At the tail of a swimming crawler, the battery box needs lift under and behind it: 1.4 litres or more, from one piece.

All heights are from the box's flat floor, lengths from its rear wall.

- The box is 245 mm wide, and its floor extends 137 mm forward of the rear wall.
- Two round feet, 20 mm in diameter, stand under the floor 12.5 mm forward of the wall and 108 mm either side of the middle. Spacers continue below them.
- Brackets stand 133 mm either side of the middle. Their feet reach up to 31 mm below the floor, with a 7.5 mm inside radius at the bend.
- Latch levers behind the box hang down to 40 mm above the floor.
- Two thruster ducts, 68 mm in diameter, lie lengthwise under the floor, 56 mm either side of the middle and from 52.5 to 96.5 mm forward of the wall. Their tops are 29 mm below the floor.
- The machine's tail ends 49.5 mm behind the wall.
- Continuous wetting. Yearly need: 20.

The free space is L-shaped: a shallow layer under the floor and a taller one behind the wall. One block of closed-cell foam with a step fills both. It is 145 mm long and 262 mm wide, 27 mm thick under the box and 65 mm high behind it. That makes 1.44 litres, or 14.1 N of lift.

The step stands 3.5 mm behind the box wall. The top ends 2 mm under the latch levers, and the sides stop 2 mm short of the brackets. Both lower side edges, the 145 mm ones beside the brackets, have a 3 mm chamfer, which passes the brackets' inside bends at 2 mm. The underside clears the thruster ducts by 2 mm; it's the ducts that keep it from going lower, and a narrower float wouldn't change that.

These gaps are for bare foam. With square edges and a layer of 28 mm, the float would pass the bends at 0.4 mm; a skin of 0.3 mm and 0.2 mm of glue use that up, so the edges could touch the brackets. At 27 mm, square edges would still keep only 0.4 mm once skinned and glued, and foam is routed to about 0.5 mm. The chamfer leaves 1.6 mm there and costs about 1 ml.

The gap over the ducts shrinks too. A layer of 28 mm would clear them by 1 mm, of which the skin above and below and the glue leave 0.2 mm, again less than the routing needs. At 27 mm, 1.2 mm is left. That costs 37 ml, and the 1.44 litres are still over the 1.4 needed.

Two 22 mm holes let the feet and their spacers through with 1 mm all round. Foam is bonded to the floor; in the water its lift presses it against the box instead of peeling it off.

The chamfers are cut first, along the plain block, with a 45 degree router bit. Step and holes are routed from above in one set-up, and a polyurethane skin is painted on.

The part in FreeCAD (millimetres):

```python
"""Middle float, drawn in its place in the machine.

x runs aft, with the box's rear wall at x = 402.5; z runs up, with the box's floor at z = 128; y = 0 is the middle.
"""

import FreeCAD as App
import Part
from FreeCAD import Vector

Z = Vector(0, 0, 1)
RAIL_Y = 108
MID_FLOAT_X, MID_FLOAT_Z, MID_FLOAT_STEP, MID_FLOAT_W, MID_FLOAT_EDGE = (305, 450), (101, 166), 406, 262, 3
REAR_DEPTH, REAR_Z, REAR_FOOT_X = 86, 214, 390
FOOT_D = 20


def block(x, y, z):
    """A box between two limits along each axis."""
    return Part.makeBox(x[1] - x[0], y[1] - y[0], z[1] - z[0], Vector(x[0], y[0], z[0]))


def rod(d, start, way, length):
    return Part.makeCylinder(d / 2, length, start, way)


part = block(MID_FLOAT_X, (-MID_FLOAT_W / 2, MID_FLOAT_W / 2), MID_FLOAT_Z)
edges = [
    e for e in part.Edges
    if abs(e.CenterOfMass.z - MID_FLOAT_Z[0]) < 0.01 and abs(abs(e.CenterOfMass.y) - MID_FLOAT_W / 2) < 0.01
]
part = part.makeChamfer(MID_FLOAT_EDGE, edges)  # past the brackets' inside bends
part = part.cut(block((MID_FLOAT_X[0], MID_FLOAT_STEP), (-MID_FLOAT_W, MID_FLOAT_W), (REAR_Z - REAR_DEPTH, MID_FLOAT_Z[1])))
for s in (-1, 1):
    part = part.cut(rod(FOOT_D + 2, Vector(REAR_FOOT_X, s * RAIL_Y, MID_FLOAT_Z[0]), Z, MID_FLOAT_Z[1]))

result = part
Part.show(result)
```
